The right eyepiece of a stereo microscope swings on this part to suit the user's eyes. Its datum is the pivot's axis at the underside. A hollow pivot screws in from below with an M18 x 0.5 thread that reaches 3.8 mm up and passes the light. A fixed 3 mm pin, 19 mm in front of the axis, stands 1.5 mm above the underside and must limit the swing to 25.5 degrees. Inside, a prism plate spans x -8.6 to 32 and y -21 to 8.8. It rests at 15.7 mm on M2.5 screws at (27, -2) and (-2.6, -14.8). One prism rises to 32.5 mm; the other's ridge hangs down to 2.2 mm, centred at (11.9, -13.7). A lid closes the top and carries the eyepiece at (9, -21.2), on a boss that hangs 1 mm into this part. Dust must stay out. Yearly need: 3,000.

An enclosed cup with internal bosses suits die casting in A380: 2.5 mm walls, a 3 mm floor, white paint outside and black inside against stray light.

The outline is a drum of 29 mm radius with a lobe toward the eyepiece. The lobe grows out from nearly nothing at the floor to its full reach at the lid, so the wall slopes the right way for the die. The height of 34 mm leaves 0.5 mm between upper prism and lid boss.

The floor has three jobs. A boss raises it to 4 mm round the M18 thread. A trough lets the lower prism's ridge hang 0.3 mm clear. Underneath, an arc-shaped groove 1.7 mm deep takes the stop pin; its ends limit the swing, and it is blind, so it lets no dust in. Straight sides and ends would drag in the die, so the groove's have 2 degrees of draft, opening from 3.3 mm wide at its bottom to 3.4 mm at the underside.

Two posts carry the prism plate and three more take the lid's M2.5 screws. Top and underside are machined flat.

The part in FreeCAD (millimetres):

```python
"""Right prism housing."""

from math import acos, atan, atan2, cos, degrees, radians, sin, tan

import FreeCAD as App
import Part
from FreeCAD import Vector

UP, DOWN = Vector(0, 0, 1), Vector(0, 0, -1)
COARSE = {2: 0.4, 2.5: 0.45, 3: 0.5, 4: 0.7, 5: 0.8, 6: 1, 8: 1.25, 12: 1.75}
STOCK = 0.4  # left on cast faces that are machined


def polar(r, angle, about=Vector(0, 0, 0)):
    return about + Vector(r * cos(radians(angle)), r * sin(radians(angle)), 0)


BODY_WALL = 2.5
FLOOR_T = 3
LEAN = 6
ROLL = degrees(atan(tan(radians(LEAN)) * sin(radians(45))))  # bending a leaning channel turns its image by so much
PORRO, PORRO_TURN, PORRO_H, SEAT_Z, SEAT_T = 16, -23, (14.8, 15.5), 15.7, 2  # the upper and the lower prism's heights
PORRO_CROSS = PORRO_TURN - 90 + ROLL / 2  # crossed so far off square, the pair turns the image level again
ELBOW = polar(PORRO, PORRO_TURN)
TUBE_AT = polar(PORRO, PORRO_CROSS, ELBOW)
DRUM_AT = Vector(12.3, -7, 0)
DRUM_R = 29
DRUM_H = 34
LOBE_R = 19.3
LID_SCREWS = [polar(25.4, a, DRUM_AT) for a in (-29, 127, 199)]
SEAT_SCREWS = [Vector(27, -2, 0), Vector(-2.6, -14.8, 0)]
PIVOT_THREAD = 18
PIVOT_BOSS = 4
SWING = 25.5
SWING_PIN = 19
SWING_SINK = 1.7


def boss(d, start, end, at=Vector(0, 0, 0), taper=0):
    """Round boss or hole, d across at start."""
    radius = {start: d / 2, end: d / 2 - abs(end - start) * tan(radians(taper))}
    low, high = sorted((start, end))
    return Part.makeCone(radius[low], radius[high], high - low, at + Vector(0, 0, low))


def tapped(at, size, length, pitch=None):
    """Holes end in the drill's point; threads are plain at their major diameter."""
    pitch = pitch or COARSE[size]
    d, depth = round(size - pitch, 2), length + 2 * pitch
    return [
        Part.makeCylinder(d / 2, depth, at, DOWN),
        Part.makeCylinder(size / 2, length, at, DOWN),
        Part.makeCone(d / 2, 0, 0.3 * d, at + DOWN * depth, DOWN),
    ]


def handed(points, side, z):
    return [Vector(side * p.x, p.y, z) for p in points]


def egg(z, grow, reach=1):
    """The housing's outline: the drum, with a lobe toward the tube that comes out by its reach."""
    lobe = TUBE_AT - DRUM_AT
    big, small = DRUM_R + grow, DRUM_R + grow - (DRUM_R - LOBE_R) * reach
    heading, spread = degrees(atan(lobe.y / lobe.x)) + 180, degrees(acos((DRUM_R - LOBE_R) / lobe.Length))
    about = DRUM_AT + Vector(0, 0, z)
    centre = polar(lobe.Length * reach, heading, about)
    drum = [polar(big, heading + a, about) for a in (spread, 180, -spread)]
    nose = [polar(small, heading + a, centre) for a in (-spread, 0, spread)]
    return Part.Wire([
        Part.Arc(*drum).toShape(),
        Part.LineSegment(drum[2], nose[0]).toShape(),
        Part.Arc(*nose).toShape(),
        Part.LineSegment(nose[2], drum[0]).toShape(),
    ])


def housing_form(inset=0, floor=-STOCK):
    return Part.makeLoft([egg(floor, -0.6 - inset, 0.1), egg(DRUM_H + STOCK, -inset)], True, True)


def housing_holes(side):
    return [
        *[tapped(at, 2.5, 6.5) for at in handed(LID_SCREWS, side, DRUM_H)],
        *[tapped(at, 2.5, 5.5) for at in handed(SEAT_SCREWS, side, SEAT_Z)],
        tapped(Vector(0, 0, PIVOT_BOSS), PIVOT_THREAD, 5.5, 0.5),
    ]


def swing_groove():
    """The stop pin's groove is blind, and lets no dust in"""
    start, end = -89.6, SWING - 90.4
    axis, pin = Vector(0, 0, 0), Vector(SWING_PIN, 0, -STOCK)
    high = 3.3 / 2
    low = high + (SWING_SINK + STOCK) * tan(radians(2))  # draft, which opens the groove toward the underside
    section = Part.Face(Part.makePolygon([
        Vector(SWING_PIN - low, 0, -STOCK),
        Vector(SWING_PIN + low, 0, -STOCK),
        Vector(SWING_PIN + high, 0, SWING_SINK),
        Vector(SWING_PIN - high, 0, SWING_SINK),
        Vector(SWING_PIN - low, 0, -STOCK),
    ]))
    groove = section.revolve(axis, UP, end - start)
    tip = Part.makeCone(low, high, SWING_SINK + STOCK, pin, UP, 180)  # half a cone rounds each end
    groove = groove.fuse(tip.rotated(axis, UP, end - start))
    groove = groove.fuse(tip.rotated(pin, UP, 180)).removeSplitter()
    return groove.rotated(axis, UP, start)


def lid_post(at):
    """A lid screw's post, round toward the room and running out into the wall."""
    out = at - DRUM_AT
    high = 5.4 / 2
    low = high + DRUM_H * tan(radians(1))
    bottom, top = STOCK, DRUM_H + STOCK
    section = Part.Face(Part.makePolygon([
        Vector(-low, 0, bottom),
        Vector(low, 0, bottom),
        Vector(high, 0, top),
        Vector(-high, 0, top),
        Vector(-low, 0, bottom),
    ]))
    nose = Part.makeCone(low, high, DRUM_H, Vector(0, 0, bottom), UP, 180)
    post = nose.fuse(section.extrude(Vector(0, -0.2 * out.Length, 0))).removeSplitter()
    post.Placement = App.Placement(at, App.Rotation(Vector(0, -1, 0), out))
    return post


def ridge_trough():
    floor = SEAT_Z + SEAT_T - PORRO_H[1] - 0.3
    sections = []
    for up in (0, 2.5):
        x, y, z = (1.2 + 2 * up) / 2, (PORRO + 0.3 + up / 10) / 2, floor + up
        sections.append(Part.makePolygon([
            Vector(-x, -y, z), Vector(x, -y, z), Vector(x, y, z), Vector(-x, y, z), Vector(-x, -y, z),
        ]))
    trough = Part.makeLoft(sections, True, True)
    trough.Placement = App.Placement((ELBOW + TUBE_AT) * 0.5, App.Rotation(UP, PORRO_CROSS))
    return trough


def housing_casting(side):
    room = housing_form(BODY_WALL, FLOOR_T)
    for at in LID_SCREWS:
        room = room.cut(lid_post(at))
    for at in SEAT_SCREWS:
        room = room.cut(boss(5.6, SEAT_Z, 0, at, -1.5))
    # the pivot boss has its seam inside the lid post that it meets, which keeps its side whole
    seam = degrees(atan2(LID_SCREWS[1].y, LID_SCREWS[1].x))
    room = room.cut(boss(PIVOT_THREAD + 4, PIVOT_BOSS, 0, taper=-3).rotated(Vector(0, 0, 0), UP, seam))
    room = room.fuse(ridge_trough())  # a trough for the lower prism's ridge

    housing = housing_form().cut(room)
    housing = housing.cut(boss(PIVOT_THREAD - 1.6, -STOCK, PIVOT_BOSS, taper=-2))
    housing = housing.cut(swing_groove())
    if side < 0:
        housing = housing.mirror(Vector(0, 0, 0), Vector(1, 0, 0))
    return housing


side = 1

housing = housing_casting(side)
housing = housing.common(Part.makeBox(100, 100, DRUM_H, Vector(-50, -50, 0)))
for hole in housing_holes(side):
    for tool in hole:
        housing = housing.cut(tool)

result = housing.removeSplitter()
Part.show(result)
```
